This is the middle of three upright busbars that feed plug-in motor starters. Heights are from the floor.

Starters plug on from the front at 620, 920 and 1220 mm. Their sprung contacts are set for a bar 6 mm thick, grip it 13 mm behind its front edge and may arrive slightly off line. They are pulled off and pushed on again in service.

Insulating barriers hold the bar in slots 6.5 mm wide and 40 mm deep, front to back. The slots are in 6 mm ribs, the lowest at 420 mm and the highest at 2140 mm, never more than 90 mm apart. An earthed steel cover lies below, its top at 380 mm.

Supply comes through a copper link 50 mm high, centred at 2310 mm against the bar's right face, with two M8 bolts at 2297.5 and 2322.5 mm on the bar's centre line.

Rating 500 A; short circuit 52.5 kA peak, with the next bars 80 mm away. Clearance 5.5 mm. 400 a year.

The bar stands edge on to the front, so that a pair of contacts can grip it from both sides. Contacts and slots fix a section of 40 x 6 mm. At 500 A that is 500 / 240 = 2.1 A/mm² away from the bolt holes.

In a short circuit the bars push each other with 0.2 × 52.5² / 80 = 6.9 N/mm. Between ribs 90 mm apart this gives 6.9 × 90² / 8 / 240 = 29 MPa. The longest free length is the 142 mm from the top rib to the link, where the same sum gives 72 MPa, provided that the link holds its end.

The bar is 1925 mm long. It starts at 410 mm, just past the lowest rib and 30 mm above the steel cover, and ends level with the link's top, so the joint uses the link's full height.

It is sawn from tinned ETP copper flat and drilled with two 9 mm holes. Tin keeps the contact faces from oxidising, and edges rounded to 1 mm help the contacts on.

The model, in CadQuery:

```python
"""Vertical bar L2. Its lower end is on z = 0, 410 mm above the floor."""

import cadquery as cq

CLEAR = {3: 3.4, 4: 4.5, 5: 5.5, 6: 6.6, 8: 9, 10: 11, 12: 13.5}  # clearance holes, ISO 273
BUS_W = 50
BUS_Z, BUS_PITCH = 2310, 75
BUS_ZS = [BUS_Z - k * BUS_PITCH for k in (-1, 0, 1)]
JOINT_BOLTS = (-12.5, 12.5)
DROP_W, DROP_T, DROP_R, DROP_END = 40, 6, 1, 410  # vertical bars

phase = 1

joint = BUS_ZS[phase] - DROP_END
bar = (
    cq.Workplane("XY")
    .box(DROP_T, DROP_W, joint + BUS_W / 2, centered=(True, True, False))
    .edges("|Z")
    .fillet(DROP_R)
)
holes = (
    cq.Workplane("YZ", origin=(0, 0, joint))
    .pushPoints([(0, z) for z in JOINT_BOLTS])
    .circle(CLEAR[8] / 2)
    .extrude(DROP_T, both=True)
)

result = bar.cut(holes)
```
